Inside a mower's housing, this part turns a dial's rotation into the cutter's height. Datum: its axis and the seat below it, heights upward.

- Seat: a ring 27 mm across, round a pin 19.4 across and 13 high.
- Follower: a finger 4 wide with a round nose, reaching in to 28 mm from the axis and pressing down with 10 N. Its underside must go from height 48 to 8 in 320 degrees, anticlockwise as seen from above.
- The follower also stops the rotation at both ends; 3 N m by hand.
- A 6 mm ball pushes up at 22 mm from the axis, 137.4 degrees anticlockwise of the finger, and must click at every 5 mm of height.
- Lid: underside at 78, where its bore is 21.2 across; room for a 16 x 2 O-ring from 82 to 86.6, 19.4 across; above that a shaft hole 16.3 across.
- The dial takes a D-shaped shaft end, flat 6 from the axis, top at 139. With the finger at 48, the flat faces 42.6 degrees clockwise of it.
- Moulds have straight slides only.
- 150,000 a year, greased once.

The nut of a screw would need an unscrewing core, so the track is the open top rim of a barrel. It rises 45 mm per turn and can be drawn straight out of the mould. Acetal slides well under the finger and on the pin.

The rim runs at 29 to 32 mm radius, where the slope is 45 / (2π x 30.5) = 0.235. Raising 10 N takes only 0.07 N m before friction.

Between the track's ends stands a lug about 17 mm long. The finger meets it at both ends, and 3 N m becomes 98 N there, about 2 MPa of shear.

Nine holes of 4.6 mm in the floor, 40 degrees apart, catch the ball at every 5 mm.

The middle is a hollow hub that turns on the pin and ends 0.5 mm below the lid, so the cam cannot climb. Above it a step supports the O-ring. The cored shaft ends in the D. Its thinnest wall, at the flat, is about 1.5 mm.

The model, in build123d:

```python
"""Height cam, round its own axis. The seat is at z = 132; at the top height the finger lies toward +x."""

import math
from functools import cache
from build123d import *

DIAL = (-61, 54)
SPINDLE = (0, 110)
CUT_HIGH, CUT_LOW = 60, 20
DIAL_SWEEP = 320
STROKE = CUT_HIGH - CUT_LOW
FINE_DRAFT = 0.6  # ribs, bosses and bores
TUB_WALL = 4
LID_Z = 214
SLEEVE_Z = (180, 222)
CAM_R, CAM_Z, CAM_FLOOR, FINGER = (29, 32), 132, 3, 4
CAM_SHAFT_R = 8
CAM_SHOULDER_Z = 215.6
CAM_TOP_Z = 271
CAM_FLAT = 6
CAM_PLAY, CAM_KEY = 0.5, 21  # its shoulder's play under the lid; how far its flat reaches into the dial
DETENT_R = 22
DETENT_STEPS = 9
DETENT_HOLE = 4.6
X, Y, Z = Vector(1, 0, 0), Vector(0, 1, 0), Vector(0, 0, 1)


def slope(angle):
    return math.tan(math.radians(angle))


def polar(r, angle, centre=(0, 0)):
    return (centre[0] + r * math.cos(math.radians(angle)), centre[1] + r * math.sin(math.radians(angle)))


def ring_of(r, count, start=0, centre=(0, 0)):
    return [polar(r, start + 360 * k / count, centre) for k in range(count)]


CAM_WAY = math.degrees(math.atan2(DIAL[1] - SPINDLE[1], DIAL[0] - SPINDLE[0]))


def peg(at, way, d, length, draft=FINE_DRAFT):
    """A drafted round, d across at its start; it narrows along way, or widens if the draft is negative."""
    plane = Plane(origin=at, z_dir=way)
    return Solid.make_cone(d / 2, d / 2 - length * slope(draft), length, plane) if draft else Solid.make_cylinder(d / 2, length, plane)


def outline(points, radii=0):
    """A closed polygon in the XY plane with rounded corners."""
    radii = radii if isinstance(radii, (list, tuple)) else [radii] * len(points)
    points, corners = [Vector(*p) for p in points], []
    for k, (p, r) in enumerate(zip(points, radii)):
        a, b = (points[k - 1] - p).normalized(), (points[(k + 1) % len(points)] - p).normalized()
        half = math.radians(a.get_angle(b)) / 2
        corners.append((p + a * (r / math.tan(half)), p + (a + b).normalized() * (r / math.sin(half) - r), p + b * (r / math.tan(half))) if r else (p, p, p))
    edges = []
    for k, corner in enumerate(corners):
        edges += [Edge.make_three_point_arc(*corner)] if radii[k] else []
        edges.append(Edge.make_line(corner[2], corners[(k + 1) % len(corners)][0]))
    return Wire(edges)


def slab(wire, z0, z1, plane=Plane.XY):
    return Solid.extrude(Face(wire).moved(Location(plane.offset(z0))), plane.z_dir * (z1 - z0))


def turned(profile, radii=0, centre=(0, 0)):
    """A profile of (radius, height) revolved about a vertical axis."""
    return Solid.revolve(Face(outline(profile, radii)).moved(Location(Plane.XZ)), 360, Axis.Z).moved(Location((*centre, 0)))


FRONT = Plane(origin=(0, 0, 0), x_dir=X, z_dir=-Y)  # x across, z up; its heights are -y


def cam_shaft_r(z):
    return CAM_SHAFT_R - (z - CAM_SHOULDER_Z) * slope(FINE_DRAFT)


def spun(shape, angle):
    return shape.rotate(Axis.Z, angle)


CAM_LEAD = STROKE * 360 / DIAL_SWEEP


def cam_track(angle):
    """The track's height, that many degrees clockwise of the finger; the finger's round nose touches a little uphill."""
    rise = CAM_LEAD / (2 * math.pi * CAM_R[0])
    return SLEEVE_Z[0] - STROKE * angle / DIAL_SWEEP - FINGER / 2 * (math.hypot(1, rise) - 1) - 0.02


@cache
def make_height_cam():
    """A barrel whose rim is one turn of a helix, with the dial's shaft in its middle."""
    (inner, outer), base, top, seal, thrust = CAM_R, CAM_Z + CAM_FLOOR, SLEEVE_Z[0] + 9, CAM_SHOULDER_Z, LID_Z - TUB_WALL - CAM_PLAY
    steps = [-8 + (DIAL_SWEEP + 16) * k / 21 for k in range(22)]
    cuts = [Wire.make_polygon([(*polar(r, -a), z) for r, z in ((inner - 2, cam_track(a)), (outer + 2, cam_track(a)), (outer + 2, top + 5), (inner - 2, top + 5))]) for a in steps]
    # The lug between the track's ends stops the dial both ways
    flank = lambda angle, side: Plane(origin=(*polar(FINGER / 2 + 0.05, angle + 90 * side), SLEEVE_Z[0] - (side < 0) * STROKE + 2), z_dir=Vector(*polar(1, angle + 90 * side), -slope(FINE_DRAFT)))
    lug = turned([(inner - 3, base), (outer + 3, base), (outer + 3, top + 6), (inner - 3, top + 6)]).split(flank(0, 1)).split(flank(-DIAL_SWEEP, -1))
    with BuildPart() as cam:
        add(turned([(9.9, CAM_Z), (outer + 0.3, CAM_Z), (outer - 0.3, top), (inner + 0.3, top), (inner - 0.3, base), (12.9, base), (12.1, thrust), (9.5, thrust), (9.4, seal), (CAM_SHAFT_R, seal),
                    (cam_shaft_r(CAM_TOP_Z - 1), CAM_TOP_Z - 1), (cam_shaft_r(CAM_TOP_Z) - 0.8, CAM_TOP_Z), (4.3, CAM_TOP_Z), (3.7, seal + 0.5), (0, seal + 0.5), (0, seal - 2), (6.5, seal - 2), (6.6, thrust - 3), (9.1, thrust - 3)],
                   [0] * 4 + [CAM_FLOOR / 2] * 2 + [0] * 13))
        add(Solid.make_loft(cuts).cut(lug), mode=Mode.SUBTRACT)
        add(spun(slab(outline([(CAM_FLAT, CAM_TOP_Z - CAM_KEY - 2), (12, CAM_TOP_Z - CAM_KEY - 2), (12, CAM_TOP_Z + 1), (CAM_FLAT - 0.25, CAM_TOP_Z + 1)]), -10, 10, FRONT), -CAM_WAY - 180), mode=Mode.SUBTRACT)
        add([peg((*p, CAM_Z), Z, DETENT_HOLE, CAM_FLOOR, 0) for p in ring_of(DETENT_R, DETENT_STEPS, -CAM_WAY)], mode=Mode.SUBTRACT)
    return cam.part


result = make_height_cam()
```
